- Seals a glass injection vial, first by itself and then under a crimped metal cap. A 0.8 mm needle goes through it at 10 N or less, and the hole must close again.
- Datum: the glass rim, 13 mm across. The bore is 7 mm, its edge rounded at 0.5 mm, and straight down to 6.9 mm.
- The cap is 13.4 mm inside. Its ceiling comes to rest 1.6 mm above the rim and has a 7 mm opening in the middle.
- Plastic feet hang 0.3 mm below that ceiling, out to 7.8 mm across.
- Before capping, trapped air pushes up with about 2 N. Later there is 3 bar inside.
- Steam at 121 °C, -20 °C, alcohol wipes, water-based medicine that is not sensitive to oxygen.
- Loose stoppers are fed in bulk and must not cling together.
- 20 million a year, at low cost.

The rubber is meant to be bromobutyl, which stands the steam and the alcohol and lets little gas and water vapour through. EPDM is listed in its place. The piece is compression moulded, parted at the flange's outer edge, clear of both sealing faces.

The plug's band is 7.6 mm across, 0.6 mm over the bore, so it grips before the cap is on. Below it the plug tapers to 5.6 mm to find the bore. The flange is 2.0 mm thick, so the cap squeezes it by 0.4 mm, or 20%. At 12.5 mm across it has 0.45 mm all round to bulge into.

The top has a dish 9.2 mm across and 0.8 mm deep, whose floor lies 0.5 mm below the plastic feet until the squeeze brings the cap down by 0.4 mm. That leaves 0.1 mm, which the bulging rubber can close, so the feet may touch the floor. They do so outside the needle's target. Their 7.8 mm width alone does not keep them in, as they are made to fold and come out through the cap's 7 mm opening when its plastic top is flipped off. The 3 bar over the 7 mm bore can push up with 0.3 N/mm² x 38.5 mm² = 11.5 N, and the plastic is softer at 121 °C, so capped vials must be steamed to see that the tops stay tight. A 4 mm hollow from below leaves 2.0 mm of rubber for the needle, and a raised ring marks the 3 mm target above it. Four nubs 0.15 mm high keep loose stoppers apart.

CAD program (CadQuery, mm):

```python
"""Stopper. The flange's underside is z = 0."""

from math import radians, tan
import cadquery as cq

HEAD_D = 12.5
HEAD_T = 2
PLUG_D, BAND_H, BAND_R = 7.6, 3.2, 3  # band that seals in the bore
PLUG_H, TIP_D, RUBBER_R = 6.3, 5.6, 0.5
HOLLOW_D, HOLLOW_DRAFT, DOME_R, MOUTH_R = 4, 0.5, 0.8, 0.3
TARGET_D, TARGET_R, DIAPHRAGM_T = 3.4, 0.2, 2  # raised ring round the needle's place, over the hollow
DISH_D, FLOOR_D, DISH_DEPTH = 9.2, 8, 0.8  # makes room for the plastic feet under the cap, and is shallow enough to wipe
NUBS, NUB_CIRCLE_D, NUB_R, NUB_H = 4, 10.5, 0.5, 0.15  # keep loose stoppers from sticking together


def rise(run, angle):
    return run * tan(radians(angle))


def section(corners):
    """A half section through corners (r, z) or, rounded, (r, z, radius)."""
    points = [corner[:2] for corner in corners]
    sketch = cq.Sketch().polygon(points + points[:1])
    for r, z, radius in (corner for corner in corners if len(corner) == 3):
        sketch.reset().vertices(cq.selectors.NearestToPointSelector((r, z, 0))).fillet(radius)
    return sketch.reset()


floor_z = HEAD_T - DISH_DEPTH
dome_z = floor_z - DIAPHRAGM_T
body = (
    cq.Workplane("XZ")
    .placeSketch(section([
        (0, floor_z), (FLOOR_D / 2, floor_z, RUBBER_R), (DISH_D / 2, HEAD_T, RUBBER_R),
        (HEAD_D / 2, HEAD_T, RUBBER_R), (HEAD_D / 2, 0),
        (PLUG_D / 2, 0, RUBBER_R), (PLUG_D / 2, -BAND_H, BAND_R), (TIP_D / 2, -PLUG_H, RUBBER_R),
        (HOLLOW_D / 2, -PLUG_H, MOUTH_R),
        (HOLLOW_D / 2 - rise(PLUG_H + dome_z, HOLLOW_DRAFT), dome_z, DOME_R), (0, dome_z)]))
    .revolve(360, (0, 0, 0), (0, 1, 0))
)
target = (
    cq.Workplane("XZ")
    .moveTo(TARGET_D / 2, floor_z)
    .circle(TARGET_R)
    .revolve(360, (0, 0, 0), (0, 1, 0))
)
nubs = (
    cq.Workplane("XY", origin=(0, 0, HEAD_T + NUB_H - NUB_R))
    .polarArray(NUB_CIRCLE_D / 2, 0, 360, NUBS)
    .sphere(NUB_R)
)

result = body.union(target).union(nubs)
```
